- Inside a domed vacuum cup, this part catches the sheet once the soft lip has been drawn flat. It must support 0.7 mm panel without dents and grip through drawing oil.
- Datum: centre of the plane where it meets the sheet, heights upward.
- Above it: a soft polyurethane dome, injection moulded, its underside on a sphere of radius 98 mm centred at -86.6. Keep open the gap from 10.1 to 14.1, which feeds it.
- Fitting above the gap: three pegs, 2.4 mm across, on a 16 mm circle at 75.5°, 195.5° and 315.5°, with tips at 8.05.
- Air leaves through a 10 mm central bore. Oil and air arrive by 16 channels in the lip, at 11.25° and every 22.5° after.
- The lip bends outside 45.8 mm radius; keep clear of it.
- Up to 1,050 N of pressing and 602 N of shear; 15 to 40 °C.
- Yearly need: 20,000.

Sheet support and oil drainage pull against each other, so I use separate bars: 16 radial cleats, 7.5 mm wide, one between each pair of oil channels. Every second one stops at 25 mm radius, because 16 would collide near the centre. The long ones run in to 10 mm, so the largest bare patch of panel is a 20 mm circle. Grooves 0.8 mm deep, every 2 mm, cut the oil film.

A 3 mm web joins the cleats. It stays at least 4.7 mm above the sheet, so air passes beneath it to an 11 mm hole.

The pad is injection moulded in 60 Shore A polyurethane, firmer than the dome and able to fuse with it. Outside its flat middle, the back lies 1.2 mm deep in the dome's wall. Slots 2.7 mm wide core out the cleats, and the dome's melt fills them as keys. A 1.5 mm vent at each slot's outer end lets the air out. The peg holes are 2.2 mm, so they grip.

CAD program (FreeCAD, mm):

```python
"""Cleat pad."""

import FreeCAD as App
import Part
from FreeCAD import Vector
from math import asin, cos, radians, sqrt, tan

STROKE = 9.4  # the lip flattens until the cleats land on the sheet
SECTORS = 16  # each has a friction pad on the lip and a cleat inside it
CLEAT_CLOCK = -84  # a long cleat's angle in the assembled cup; in this program one lies on +x
HEX_CLOCK = -78.5  # a corner of the fitting's hexagon, in the assembled cup
DRAFT = 1
RIM_D = 126
BEAD_R = 2
HOLLOW_R = 98  # the dome's underside is part of a sphere; its wall grows from 3 at the lip to 7 at the collar round the fitting
CROWN_T = 4  # between pad and fitting; the whole body is fed through it
CLEAT_W = 7.5
CLEAT_OUTER_R = 45
SHORT_CLEAT_INNER_R = 25
LONG_CLEAT_INNER_R = 10
CLEAT_ROOT = 1.2  # depth to which cleats and web lie in the body
KEY_W = 2.7  # cores each cleat out from the back; the body's polyurethane fills it
KEY_FLOOR = 3
KEY_OUTER_R = 38
VENT_D = 1.5  # a pin of the core rises through each key's floor: it lets the air out and pegs the cleat
VENT_R = 37  # at the key's outer end, which fills last
WEB_D = 60
WEB_T = 3
WEB_HOLE_D = 11
PEG_HOLE_D = 2.2  # tight on the fitting's pegs
PEG_HOLE_DEPTH = 1.8
SIPE_PITCH = 2  # cross grooves that cut the oil film
SIPE_W = 1
SIPE_COUNT = 15
SIPE_FIRST_R = 13
SIPE_DEPTH = 0.8
SIPE_DRAFT = 10
FITTING_Z = 23.5  # above the rim plane
RIB_COUNT = 18  # ribs under the fitting; here they only set the pegs' angle
PEG_COUNT = 3  # they stand the fitting on the pad, and clamp the pad on its core once the mould is shut
PEG_CIRCLE_D = 16
CROWN_Z = FITTING_Z - CROWN_T
PAD_H = CROWN_Z - STROKE
CLEAT_ROWS = [(LONG_CLEAT_INNER_R, 0), (SHORT_CLEAT_INNER_R, 360 / SECTORS)]  # inner end, and angle of the first
BEAD_CIRCLE_R = RIM_D / 2 - BEAD_R
LIP_SLOPE = asin(BEAD_CIRCLE_R / (HOLLOW_R + BEAD_R))  # the underside runs into the bead without a kink
HOLLOW_CENTRE = BEAD_R - (HOLLOW_R + BEAD_R) * cos(LIP_SLOPE)
PEG_CLOCK = 180 / PEG_COUNT + 180 / RIB_COUNT  # in line with ribs, and clear of the pad's sprue
FITTING_TURN = HEX_CLOCK - CLEAT_CLOCK
ORIGIN = Vector(0, 0, 0)
X_DIR = Vector(1, 0, 0)
Z_DIR = Vector(0, 0, 1)


def lean(height, angle=DRAFT):
    """How far a drafted wall leans over this height."""
    return height * tan(radians(angle))


def underside(r, into_wall=0.0, above=0.0):
    """The point at radius r of the dome's underside, or of a sphere into_wall beyond it; its height counts from above."""
    return r, HOLLOW_CENTRE + sqrt((HOLLOW_R + into_wall) ** 2 - r**2) - above


def underside_at_height(z, into_wall=0.0, above=0.0):
    """The same point, by its height."""
    return sqrt((HOLLOW_R + into_wall) ** 2 - (z + above - HOLLOW_CENTRE) ** 2), z


def polar(shape, count, start=0.0):
    """Copies of a shape, evenly spaced round the z axis."""
    return [shape.rotated(ORIGIN, Z_DIR, start + k * 360 / count) for k in range(count)]


def ring(edges):
    """A closed profile in the XZ plane, revolved round the z axis."""
    return Part.Face(Part.Wire(edges)).revolve(ORIGIN, Z_DIR, 360)


def drafted_block(x_min, x_max, width, end_lean=0.0):
    """A block along x, PAD_H high, whose long sides lean outwards; its far end leans by end_lean."""
    low, high = width / 2, width / 2 + lean(PAD_H)
    block = Part.makeWedge(x_min, 0, -low, -high, x_min, x_max, PAD_H, low, high, x_max + end_lean)
    return block.rotated(ORIGIN, X_DIR, 90)


def drafted_end(x, width, turn):
    """The half-round end of such a block; a turn of 90 faces the z axis, -90 faces away from it."""
    centre = Vector(x, 0, 0)
    half_cone = Part.makeCone(width / 2, width / 2 + lean(PAD_H), PAD_H, centre, Z_DIR, 180)
    return half_cone.rotated(centre, Z_DIR, turn)


def cleat(inner_r):
    """One cleat along x, round at its inner end, before its back is shaped."""
    x = inner_r + CLEAT_W / 2
    bar = drafted_block(x, CLEAT_OUTER_R, CLEAT_W, lean(PAD_H))
    return bar.fuse(drafted_end(x, CLEAT_W, 90)).removeSplitter()


def keys(extra=0.0):
    """What cores out the cleats from the back, up into the dome's wall; extra makes it larger all round."""
    slots = []
    width = KEY_W + 2 * extra
    for inner_r, start in CLEAT_ROWS:
        tip = inner_r + (CLEAT_W - KEY_W) / 2 - extra
        x_min, x_max = tip + width / 2, KEY_OUTER_R + extra - width / 2
        slot = drafted_block(x_min, x_max, width)
        slot = slot.multiFuse([drafted_end(x_min, width, 90), drafted_end(x_max, width, -90)]).removeSplitter()
        slots += polar(slot.translated(Vector(0, 0, KEY_FLOOR - extra)), SECTORS // 2, start)
    return slots


def vents():
    """The room of the core's vent pins, from the cleats' faces to the keys' floors."""
    pin = Part.makeCone(VENT_D / 2 + lean(KEY_FLOOR), VENT_D / 2, KEY_FLOOR, Vector(VENT_R, 0, 0))
    return polar(pin, SECTORS)


def make_cleat_pad():
    """The firmer polyurethane: long and short cleats on a dished web, all with their faces in one plane."""
    # Cleats, long and short in turn
    cleats = []
    for inner_r, start in CLEAT_ROWS:
        cleats += polar(cleat(inner_r), SECTORS // 2, start)

    # Web: flat round its hole, then dished
    hole_end = (WEB_HOLE_D / 2 + lean(WEB_T), PAD_H - WEB_T)
    flat_end = underside_at_height(hole_end[1], CLEAT_ROOT - WEB_T, STROKE)
    web_rim = underside(WEB_D / 2, CLEAT_ROOT - WEB_T, STROKE)
    arc_middle = underside((flat_end[0] + web_rim[0]) / 2, CLEAT_ROOT - WEB_T, STROKE)
    outline = [web_rim, (WEB_D / 2 + lean(PAD_H - web_rim[1]), PAD_H), (WEB_HOLE_D / 2, PAD_H), hole_end, flat_end]
    dish = Part.Arc(*[Vector(r, 0, z) for r, z in (flat_end, arc_middle, web_rim)]).toShape()
    web = ring([dish] + Part.makePolygon([Vector(r, 0, z) for r, z in outline]).Edges)
    pad = web.multiFuse(cleats).removeSplitter()

    # The back follows the dome; the keys are sunk into it, each with its vent
    pad = pad.common(Part.makeSphere(HOLLOW_R + CLEAT_ROOT, Vector(0, 0, HOLLOW_CENTRE - STROKE)))
    pad = pad.cut(keys())
    pad = pad.cut(vents())

    # Holes for the fitting's pegs
    peg_hole = Part.makeCylinder(PEG_HOLE_D / 2, PEG_HOLE_DEPTH, Vector(PEG_CIRCLE_D / 2, 0, PAD_H - PEG_HOLE_DEPTH))
    pad = pad.cut(polar(peg_hole, PEG_COUNT, PEG_CLOCK + FITTING_TURN))

    # Sipes across the cleats' faces
    sipes = []
    for k in range(SIPE_COUNT):
        r = SIPE_FIRST_R + k * SIPE_PITCH
        mouth, floor = SIPE_W / 2, SIPE_W / 2 - lean(SIPE_DEPTH, SIPE_DRAFT)
        corners = [
            Vector(r - mouth, 0, 0),
            Vector(r + mouth, 0, 0),
            Vector(r + floor, 0, SIPE_DEPTH),
            Vector(r - floor, 0, SIPE_DEPTH),
        ]
        sipes.append(ring(Part.makePolygon(corners + corners[:1]).Edges))
    return pad.cut(sipes)


result = make_cleat_pad()
Part.show(result)
```
